On the right of this forklift the battery rolls out through the side, and this part is the outer frame around that opening. We build 150 a year. Points are (y forward, z up) from the ground under the front axle.

The battery fills y = −1,082 to −452 from z = 162 up. Its door, about 25 kg, hangs at the rear on two hinges; their fixed leaves take M6 at y = −1,136, z = 300 ± 28 and 590 ± 28. The door spans y = −1,098 to −428 and needs 4 mm all round.

The rear wall meets the inner face at y = −1,102 to −1,115. A separate bearer under the battery carries the frame's bending. The front tyre is 457 in diameter, centred on (0, 228.5), with a mudguard above at z = 498.

Behind, the counterweight's edge runs through (−1,341, 837), (−1,308, 600), (−1,238, 400), (−1,193, 235) and (−1,198, 135). Inner face at x = 514; outside, a 6.35 mm panel must end at 530.

The panel leaves 9.5 mm between x = 514 and 523.6, and S355 plate of that thickness fills it. It gives the hinges' M6 screws eight turns of thread, ample for a 25 kg door.

The opening runs from y = −1,102 to −424 and is open at the top, so the battery passes with 20 mm behind it and 28 in front. What remains is a front piece around the wheel, a rear piece for the hinges, and a sill between them only 23 mm high. The sill is no beam. It keeps both ends in line as one piece through cutting and welding, while the bearer takes the bending.

The wheel arch has a 245 mm radius and stays at least 18 mm off the tyre. The rear edge follows the counterweight's line with a gap of 3 mm. All of this is one flat laser-cut contour, with four holes to tap and the edges broken by hand.

CAD program (OpenSCAD, mm):

```openscad
// Right side frame, drawn flat: x here is the truck's y (forward), y is its z (up), and z runs outward from the inner face, 514 to the right of the truck's middle.

$fn = 96;
ARC_STEP = 0.5;  // degrees per facet on the outline's large radii
eps = 0.01;

T10 = 9.53;
EDGE_BREAK = 0.3;  // on the cut and sawn edges that a hand meets
SILL_Z = 135;
ARCH_Y = -247;

// Outline points are [u, v] or [u, v, corner radius], counterclockwise.
WAIST = [[-50, 506, 300], [-390, 440, 600], [-900, 580, 1400], [-1338, 837]];
SEAM = [[-1305, 600, 600], [-1235, 400, 900], [-1190, 235, 150], [-1195, SILL_Z]];
SIDE_OUTLINE = concat(
    [[ARCH_Y, SILL_Z], [ARCH_Y, 480, 245], [40, 480, 200], [120, 460], [127, 477], [88, 501, 50]],
    WAIST,
    SEAM
);

DOOR_FRONT = -428;
DOOR_REAR = -1098;
DOOR_SILL = 158;
DOOR_GAP = 4;
HINGE_HOLES = [[-32, -28], [-32, 28]];
DOOR_HINGE_Y = DOOR_REAR - 6;
DOOR_HINGE_Z = [300, 590];


function heading(a, b) = atan2(b[1] - a[1], b[0] - a[0]);
function along(h) = [cos(h), sin(h)];
function left(h) = [-sin(h), cos(h)];

// The outline with its corner radii drawn as arcs.
function rounded(points) =
    let (n = len(points))
    [for (i = [0 : n - 1])
        let (
            p = [points[i][0], points[i][1]],
            r = len(points[i]) == 3 ? points[i][2] : 0,
            h = heading(points[(i + n - 1) % n], p),
            out = heading(p, points[(i + 1) % n]),
            turn = atan2(sin(out - h), cos(out - h)),
            side = sign(turn) * r,
            centre = p - r * tan(abs(turn) / 2) * along(h) + side * left(h),
            steps = ceil(abs(turn) / ARC_STEP)
        )
        each (r == 0 ? [p] : [for (k = [0 : steps]) centre - side * left(h + turn * k / steps)])
    ];

// Every side of a counterclockwise polygon moved inward by d, with mitred corners.
function inset(points, d) =
    let (n = len(points))
    [for (i = [0 : n - 1])
        let (
            a = left(heading(points[(i + n - 1) % n], points[i])),
            b = left(heading(points[i], points[(i + 1) % n]))
        )
        points[i] + d * (a + b) / (1 + a * b)
    ];

function rectangle(u0, u1, v0, v1) = [[u0, v0], [u1, v0], [u1, v1], [u0, v1]];

function door_opening(grown) =
    rectangle(DOOR_REAR - grown, DOOR_FRONT + grown, DOOR_SILL + DOOR_GAP - grown, 900);


// A solid through the polygon at each [z, inset] level, from the bottom up.
module layered(points, levels) {
    n = len(points);
    m = len(levels);
    polyhedron(
        points = [for (level = levels) for (p = inset(points, level[1])) [p[0], p[1], level[0]]],
        faces = concat(
            [[for (i = [0 : n - 1]) i]],
            [[for (i = [n - 1 : -1 : 0]) (m - 1) * n + i]],
            [for (k = [0 : m - 2]) for (i = [0 : n - 1])
                let (j = (i + 1) % n, lo = k * n, hi = lo + n)
                each [[lo + i, hi + i, hi + j], [lo + i, hi + j, lo + j]]]
        ),
        convexity = 10
    );
}

// A plate with both faces' edges broken.
module plate(points) {
    layered(points, [
        [0, EDGE_BREAK],
        [EDGE_BREAK, 0],
        [T10 - EDGE_BREAK, 0],
        [T10, EDGE_BREAK]
    ]);
}

// A cutter that flares at both faces to break the edges of its opening.
module window(points) {
    layered(points, [
        [-eps, -EDGE_BREAK - eps],
        [EDGE_BREAK, 0],
        [T10 - EDGE_BREAK, 0],
        [T10 + eps, -EDGE_BREAK - eps]
    ]);
}

module door_hinge_holes(d) {
    for (z = DOOR_HINGE_Z, p = HINGE_HOLES)
        translate([DOOR_HINGE_Y + p[0], z + p[1], -eps])
            cylinder(d = d, h = T10 + 2 * eps);
}


difference() {
    plate(rounded(SIDE_OUTLINE));
    window(door_opening(DOOR_GAP));
    door_hinge_holes(6);
}
```
